Each pole of a 400 V contactor has two of these. They carry current from the cable terminal to the place where a moving bridge lands. Lengths run outward from the pole's centre, heights forward from the chamber floor.

- Carry 17.3 A continuously.
- Lie on the floor in a slot 5.7 mm wide that starts 6.65 mm out. A contact tip 5.2 mm across sits on the front, centred 9.5 mm out, and is pressed with 3 N.
- Present a flat pad to the terminal, its rear face 14 mm high, on a ledge 25.4 to 26.8 mm out.
- The terminal grips the pad from 27 to 35 mm out, with a cable behind and a 1.5 mm copper prong in front. Its inside is 6.2 mm wide, its force about 3 kN.
- An end wall stands 35.2 mm out.
- Stay clear of a steel plate 13.5 to 18 mm out, from 3.5 mm high upward.
- 360,000 a year.

Current and shape point to one bent strip. Copper 2 mm thick and 5.5 mm wide gives 11 mm², so 17.3 A runs at 1.6 A/mm². Brass would bend as well, but has several times the resistance, and so the heat.

The strip lies on the floor from 6.75 mm out, rises with its middle 21 mm out, and runs on as the pad to 35 mm. The riser's inner face is then 2 mm beyond the steel plate, and the arm passes 1.5 mm behind it. The pad fills the whole 8 mm grip of the terminal and stops 0.2 mm short of the end wall.

A progressive die blanks and bends it. Both bends have an inner radius of 2 mm, one thickness, which soft copper takes without cracking. The corners are rounded 0.8 mm. Silver plating follows once the tip is on, and keeps the terminal face from oxidising.

CAD program (CadQuery, mm):

```python
"""Fixed contact."""

import cadquery as cq

SCREW_Y = 31
CHAMBER_FLOOR = 60
CONTACT_T = 2
CONTACT_W = 5.5
RISER_Y = 21
PAD_TOP = 76
TIP_Y = 9.5
CLAMP_L = 8

neck = CONTACT_W / 2
tip, end = TIP_Y - neck, SCREW_Y + CLAMP_L / 2
front, back = RISER_Y - CONTACT_T / 2, RISER_Y + CONTACT_T / 2
inner, outer = CONTACT_T, 2 * CONTACT_T  # bend radii

contact = (
    cq.Workplane("YZ")
    .moveTo(tip, CHAMBER_FLOOR)
    .lineTo(back - outer, CHAMBER_FLOOR)
    .tangentArcPoint((outer, outer))
    .lineTo(back, PAD_TOP - CONTACT_T - inner)
    .tangentArcPoint((inner, inner))
    .lineTo(end, PAD_TOP - CONTACT_T)
    .lineTo(end, PAD_TOP)
    .lineTo(front + outer, PAD_TOP)
    .tangentArcPoint((-outer, -outer))
    .lineTo(front, CHAMBER_FLOOR + CONTACT_T + inner)
    .tangentArcPoint((-inner, -inner))
    .lineTo(tip, CHAMBER_FLOOR + CONTACT_T)
    .close()
    .extrude(neck, both=True)
    .faces("<Y or >Y")
    .edges("|Z")
    .fillet(0.8)
)

result = contact
```
